At the right shoulder of an indoor greeting robot, this part joins two hollow drive shafts at right angles so that the arm can swing and spread; 60 are needed a year. Measured from the point where the axes cross, the swing shaft's Ø40 flange faces outboard and lies 73 mm inboard, and the spread shaft's faces forward 48 mm ahead; each has a Ø17.8 pilot 3 mm high with a cable bore, four M4 threads on a 16 mm radius at 45°, and a hole for a 4 mm pin 16 mm below its axis, and either drive can peak at 30 N·m. The top of the arm reaches 47 mm ahead of the crossing and sweeps 55 mm inboard, and a light cover hangs from two 3.5 mm tapping screws, 12 mm either side of the swing axis and 57 mm above it.

Two flat faces at right angles suggest one sheet with one bend. I cut it from 5 mm S235 and bend it to a 5 mm inner radius: a foot on the swing flange and a cheek on the spread flange.

The peak torque of one shaft twists the strip that leads to the other. That strip is 46 mm wide, so the shear is 3 x 30,000/(46 x 5²) = 78 MPa, against about 135 MPa at yield. At 4 mm it would be 122 MPa, which leaves too little.

The Ø18 bores sit on the pilots. Four screws clamp each face, and the 4 mm hole takes a pin, so torque does not rest on friction alone: 30 N·m at 16 mm is 1.9 kN.

The cheek ends in a Ø46 round about the spread axis. The foot runs up to 65 mm to reach the cover's screws. Two 5.5 mm holes beside the swing bore tie the cable down as it leaves the shaft.

CAD program (CadQuery, mm):

```python
"""Right shoulder yoke."""

import math
import cadquery as cq

SPREAD_Y = 290
YOKE_T = 5
FRAME_Y = 184


def polar(radius, angles):
    return [(radius * math.cos(math.radians(a)), radius * math.sin(math.radians(a))) for a in angles]


PIN_R = 16
YOKE_SCREWS = polar(PIN_R, range(45, 360, 90))
SHOULDER_END = 33
YOKE_Y, CHEEK_X = FRAME_Y + SHOULDER_END, 48
CAP_SCREWS = ((-12, 57), (12, 57))


def make_right_shoulder_yoke():
    """An angle from the swing shaft to the spread shaft; its origin lies where the two axes cross."""
    foot = SPREAD_Y - YOKE_Y
    base = [(-34, -23), (CHEEK_X - 8, -23), (CHEEK_X - 8, 23), (20, 23), (20, 65), (-20, 65), (-34, 23)]
    plate = (
        cq.Workplane("XZ", origin=(0, foot, 0))
        .polyline(base).close()
        .extrude(YOKE_T)
        .edges("|Y and (not >X)").fillet(5)
        .pushPoints([(0, 0)]).circle(18 / 2).cutThruAll()
        .pushPoints(YOKE_SCREWS).circle(4.5 / 2).cutThruAll()
        .pushPoints([(0, -PIN_R)]).circle(4 / 2).cutThruAll()
        .pushPoints(CAP_SCREWS).circle(3.8 / 2).cutThruAll()
        .pushPoints([(-25, z) for z in (6, -6)]).circle(5.5 / 2).cutThruAll()  # for a cable tie
    )

    # the flange, bent with an inner radius of one thickness
    flange = (
        cq.Workplane("XY")
        .moveTo(CHEEK_X - 8, foot)
        .lineTo(CHEEK_X - YOKE_T, foot)
        .tangentArcPoint((CHEEK_X + YOKE_T, foot - 2 * YOKE_T), relative=False)
        .lineTo(CHEEK_X + YOKE_T, 0)
        .lineTo(CHEEK_X, 0)
        .lineTo(CHEEK_X, foot - 2 * YOKE_T)
        .tangentArcPoint((CHEEK_X - YOKE_T, foot - YOKE_T), relative=False)
        .lineTo(CHEEK_X - 8, foot - YOKE_T)
        .close()
        .extrude(46 / 2, both=True)
    )
    cheek = (
        cq.Workplane("YZ", origin=(CHEEK_X, 0, 0))
        .circle(46 / 2)
        .extrude(YOKE_T)
        .union(flange)
        .pushPoints([(0, 0)]).circle(18 / 2).cutThruAll()
        .pushPoints(YOKE_SCREWS).circle(4.5 / 2).cutThruAll()
        .pushPoints([(0, -PIN_R)]).circle(4 / 2).cutThruAll()
    )
    return plate.union(cheek)


result = make_right_shoulder_yoke()
```
